A pocket computer's front housing. x is from the middle, y from the lower end, z from the back.

- Outside: 24.4 × 48 mm, 3.2 mm corners, front at z = 13.5. The rear shell meets it at z = 7.8. That shell has 1.2 mm walls, side windows 4 mm wide at y = 8.1 and 28.2 (z 5.9 to 6.8), and 1.8 mm holes at x ±8.6, y 44.4, with the screw heads seated at z = 3.0. The middle of its upper end is open, 12.3 mm wide, from the seam down to a four-pin socket 12 mm wide with its top at z = 5.2; close the gap that this leaves beside the USB-C socket.
- Circuit board: 21.4 × 45 mm, centred in the housing, with a notch 7.4 mm wide at each side key, cut in to 9.55 mm from the middle; top at z = 6.0; hold it down.
- Screen: 17.6 × 31 × 1.6 mm, centred at y = 17.5; show 15.4 × 25.2 mm at y = 16.4.
- Front push switch: y = 35.3, top at z = 7.9, travel 0.2 mm, 1.2 N. A finger on the front must work it.
- Side keys, 4.6 × 5.8 mm with 6.4 mm flanges, left at y = 15.9 and right at 39.2, z = 7.7; guide them and stop them 9.55 mm from the middle.
- USB-C socket 8.94 × 3.26 mm on the board at the upper end. Sound and infrared pass at the lower end.
- 10,000 a year.

Polycarbonate suits this part because one area of it must bend at every press. It is injection moulded with 1.2 mm walls and 1° of draft, and it parts at the seam. The hooks' barbs are 0.35 mm undercuts below the rim, so the mould needs a slide on each long side.

The front button is a tongue cut from the face by a 0.5 mm slot, which saves a separate key. At full wall thickness its root would be (1.2 / 0.5)³ = 14 times as stiff, so I thin it to 0.5 mm with blended ramps. A 0.3 mm press at the post, 5.7 mm from the root, gives about 2,300 × 0.25 × 0.053 / 1.4 = 22 MPa if the thin strip alone bends, about a third of the strength; the ramps share the bend and lower it. The post stops 0.1 mm above the switch.

Four stiff, ramped hooks enter the side windows, and the rear shell's walls do the springing. Their tips also hold the board down. Two bosses take 1.6 mm screws at the upper end.

Angled ribs guide and stop the side keys' flanges. Four small ribs centre the screen behind a flared window. The side-key openings and the sound vents are notches in the rim; the USB-C opening runs out to it too.

The part in CadQuery (millimetres):

```python
"""Front shell."""

import math
import cadquery as cq

DRAFT = 0.6  # on the post, the key guides, the bosses and the key openings
STICK_W, STICK_L, STICK_T, STICK_R = 24.4, 48, 13.5, 3.2
SHELL_WALL, SHELL_DRAFT = 1.2, 1
SEAM_Z = 7.8
FRONT_EDGE_R = 0.9
ROOF_Z = STICK_T - SHELL_WALL
WINDOW_W, WINDOW_L, WINDOW_Y, WINDOW_FLARE, WINDOW_BLEND = 15.4, 25.2, 16.4, 12, 0.3
TONGUE_W, TONGUE_Y, TONGUE_R, TONGUE_SLOT = 14.6, (33.9, 42), 1.5, 0.5
FLEXURE_Y, FLEXURE_T, FLEXURE_RAMP = (40.3, 41.7), 0.5, 0.4  # the tongue's thin, springy root
STEP_Z = 3
SNAP_YS, SNAP_W, SNAP_WINDOW = (8.1, 28.2), 4, (5.9, 6.8)
HOOK_X, HOOK_T, BARB = STICK_W / 2 - SHELL_WALL - 0.05, 1.1, 0.35  # the hooks are stiff, and the rear shell's unribbed sides spring over them: 8 N a hook, 1.3 % strain
MAIN_Z, MAIN_T = 5.2, 0.8  # main board
MAIN_TOP = MAIN_Z + MAIN_T
PLUNGER_Z = 1.7
KEY_FREE = 0.1
BUTTON_YS, BUTTON_Z = (15.9, 39.2), MAIN_TOP + PLUNGER_Z  # left: side button, right: power button; each is centred on its plunger
BUTTON_HOLE_W, BUTTON_HOLE_H, BUTTON_PLAY = 5, 6.2, 0.2
BUTTON_FLANGE = (6.4, 4.8, 0.8)
BUTTON_STOP_X = 9.55
BUTTON_GUIDE_W = BUTTON_FLANGE[0] + BUTTON_PLAY
FRONT_SWITCH_Y, FRONT_SWITCH_H = 35.3, 1.9
SHELL_SCREWS = [(-8.6, 44.4), (8.6, 44.4)]
SHELL_SCREW_L = 8
SCREEN = (17.6, 31, 1.6)
USB = (8.94, 7.35, 3.26)  # USB Type-C receptacle, mouth 8.34 x 2.56
PORT = (12, 7, 5)  # Grove HY2.0, four pins at 2 mm
VENTS = (-6, 0, 6)  # for the lamp and infrared emitter, the buzzer and the microphone


def plate(width, length, radius, z, x=0, y=0):
    """A rectangle with round corners at height z."""
    sketch = cq.Sketch().rect(width, length)
    if radius:
        sketch = sketch.vertices().fillet(radius).reset()
    return cq.Workplane("XY", origin=(x, y, z)).placeSketch(sketch)


def discs(diameter, z, places):
    return cq.Workplane("XY", origin=(0, 0, z)).pushPoints(places).circle(diameter / 2)


def stick_outline(z, inset=0):
    return plate(STICK_W - 2 * inset, STICK_L - 2 * inset, STICK_R - inset, z, y=STICK_L / 2)


def button_openings(way):
    """The notches for the two side keys, from the seam toward the screen (way 1) or the back (way -1)."""
    notches = cq.Workplane()
    for side, y in zip((-1, 1), BUTTON_YS):
        notches = notches.add(
            plate(2 * SHELL_WALL + 1.4, BUTTON_HOLE_W, 0, SEAM_Z, side * STICK_W / 2, y)
            .extrude(BUTTON_Z + way * BUTTON_HOLE_H / 2 - SEAM_Z, taper=DRAFT)
        )
    return notches.combine()


def flexure_relief():
    """What is taken from under the tongue's root; it runs out in blended ramps."""
    thin = STICK_T - FLEXURE_T
    return (
        cq.Workplane("YZ")
        .polyline([(FLEXURE_Y[0] - FLEXURE_RAMP, ROOF_Z), (FLEXURE_Y[1] + FLEXURE_RAMP, ROOF_Z), (FLEXURE_Y[1], thin), (FLEXURE_Y[0], thin)])
        .close()
        .extrude(TONGUE_W / 2, both=True)
        .edges("|X and >Z")
        .fillet(FLEXURE_RAMP)
    )


guide_x = SCREEN[0] / 2 + 0.1
shell = (
    stick_outline(SEAM_Z)
    .extrude(STICK_T - SEAM_Z, taper=SHELL_DRAFT)
    .faces(">Z")
    .edges()
    .fillet(FRONT_EDGE_R)
    .cut(stick_outline(SEAM_Z, SHELL_WALL).extrude(ROOF_Z - SEAM_Z, taper=SHELL_DRAFT))
)
flare = 2 * SHELL_WALL * math.tan(math.radians(WINDOW_FLARE))
window_rim = cq.selectors.BoxSelector(
    (-WINDOW_W / 2 - 1, WINDOW_Y - WINDOW_L / 2 - 1, ROOF_Z),
    (WINDOW_W / 2 + 1, WINDOW_Y + WINDOW_L / 2 + 1, STICK_T + 1),
)
shell = (
    shell.cut(plate(WINDOW_W + flare, WINDOW_L + flare, 0.4, STICK_T, y=WINDOW_Y).extrude(-SHELL_WALL, taper=WINDOW_FLARE))
    .faces(">Z")
    .edges(window_rim)
    .fillet(WINDOW_BLEND)
)

# The front button is a tongue of the wall, with a post that bears on its switch
outer, inner = (TONGUE_W + TONGUE_SLOT) / 2, (TONGUE_W - TONGUE_SLOT) / 2
front, root = TONGUE_Y
slot = (
    cq.Workplane("XY", origin=(0, 0, ROOF_Z))
    .moveTo(-outer, root)
    .lineTo(-outer, front + TONGUE_R)
    .tangentArcPoint((-outer + TONGUE_R, front), relative=False)
    .lineTo(outer - TONGUE_R, front)
    .tangentArcPoint((outer, front + TONGUE_R), relative=False)
    .lineTo(outer, root)
    .tangentArcPoint((inner, root), relative=False)
    .lineTo(inner, front + TONGUE_SLOT + TONGUE_R)
    .tangentArcPoint((inner - TONGUE_R, front + TONGUE_SLOT), relative=False)
    .lineTo(-inner + TONGUE_R, front + TONGUE_SLOT)
    .tangentArcPoint((-inner, front + TONGUE_SLOT + TONGUE_R), relative=False)
    .lineTo(-inner, root)
    .tangentArcPoint((-outer, root), relative=False)
    .close()
    .extrude(SHELL_WALL)
)
shell = shell.cut(slot).cut(flexure_relief())
shell = shell.union(discs(1.5, ROOF_Z, [(0, FRONT_SWITCH_Y)]).extrude(MAIN_TOP + FRONT_SWITCH_H + KEY_FREE - ROOF_Z, taper=DRAFT))

for side, button_y in zip((-1, 1), BUTTON_YS):
    for y in SNAP_YS:  # hooks, ramped to go in and to be prised out; their tips also hold the main board down
        catch = SNAP_WINDOW[1] - 0.05
        hook = [(-HOOK_T - 0.1, ROOF_Z), (-HOOK_T, MAIN_TOP), (0, MAIN_TOP), (BARB, catch - 0.35), (BARB, catch - 0.25), (0, catch), (0, SEAM_Z), (BARB, SEAM_Z), (BARB, ROOF_Z)]
        shell = shell.union(
            cq.Workplane("XZ", origin=(0, y, 0))
            .polyline([(side * (HOOK_X + x), z) for x, z in hook[::side]])
            .close()
            .extrude(SNAP_W / 2 - 0.2, both=True)
        )
    for y in (4.2, 23):  # ribs that centre the screen
        shell = shell.union(plate(2.6, 1.25, 0, ROOF_Z, side * (guide_x + 1.3), y).extrude(-SCREEN[2], taper=3))
    for end in (-1, 1):  # angled guides take each key's flange and stop it
        near, web = BUTTON_GUIDE_W / 2 - 0.7, BUTTON_GUIDE_W / 2
        guide = [(guide_x, near), (BUTTON_STOP_X, near), (BUTTON_STOP_X, web), (HOOK_X + BARB, web), (HOOK_X + BARB, web + SHELL_WALL), (guide_x, web + SHELL_WALL)]
        shell = shell.union(
            cq.Workplane("XY", origin=(0, 0, ROOF_Z))
            .polyline([(side * x, button_y + end * y) for x, y in guide[::side * end]])
            .close()
            .extrude(SEAM_Z - ROOF_Z, taper=DRAFT)
        )

# Screw bosses, tied to the corners
shell = shell.union(discs(3.6, ROOF_Z, SHELL_SCREWS).extrude(MAIN_TOP - ROOF_Z, taper=DRAFT))
for x, y in SHELL_SCREWS:
    shell = shell.union(plate(3, 3, 1.4, ROOF_Z, x + math.copysign(1.1, x), y + 1.1).extrude(SEAM_Z - ROOF_Z, taper=DRAFT))
x, y = SHELL_SCREWS[1]  # this one is joined fully to the wall and to the power key's guide
shell = shell.union(plate(2, 2, 0, ROOF_Z, x + 2, y).extrude(SEAM_Z - ROOF_Z, taper=DRAFT))
shell = shell.cut(discs(1.35, MAIN_TOP, SHELL_SCREWS).extrude(STEP_Z + SHELL_SCREW_L + 0.7 - MAIN_TOP))
shell = shell.cut(button_openings(1))
shell = shell.union(plate(PORT[0], SHELL_WALL, 0, SEAM_Z, y=STICK_L - SHELL_WALL / 2).extrude(MAIN_Z + 0.1 - SEAM_Z))  # closes the gap beside the USB-C socket
shell = shell.cut(
    cq.Workplane("XZ", origin=(0, STICK_L, MAIN_TOP + USB[2] / 2))
    .slot2D(USB[0] + 0.3, USB[2] + 0.3)
    .extrude(SHELL_WALL + 0.2)
    .moveTo(0, -1.5)
    .rect(USB[0] + 0.3, 3)
    .extrude(SHELL_WALL + 0.2)
)
for x in VENTS:
    shell = shell.cut(plate(2, 3, 0, SEAM_Z, x).extrude(1, taper=3))

result = shell
```
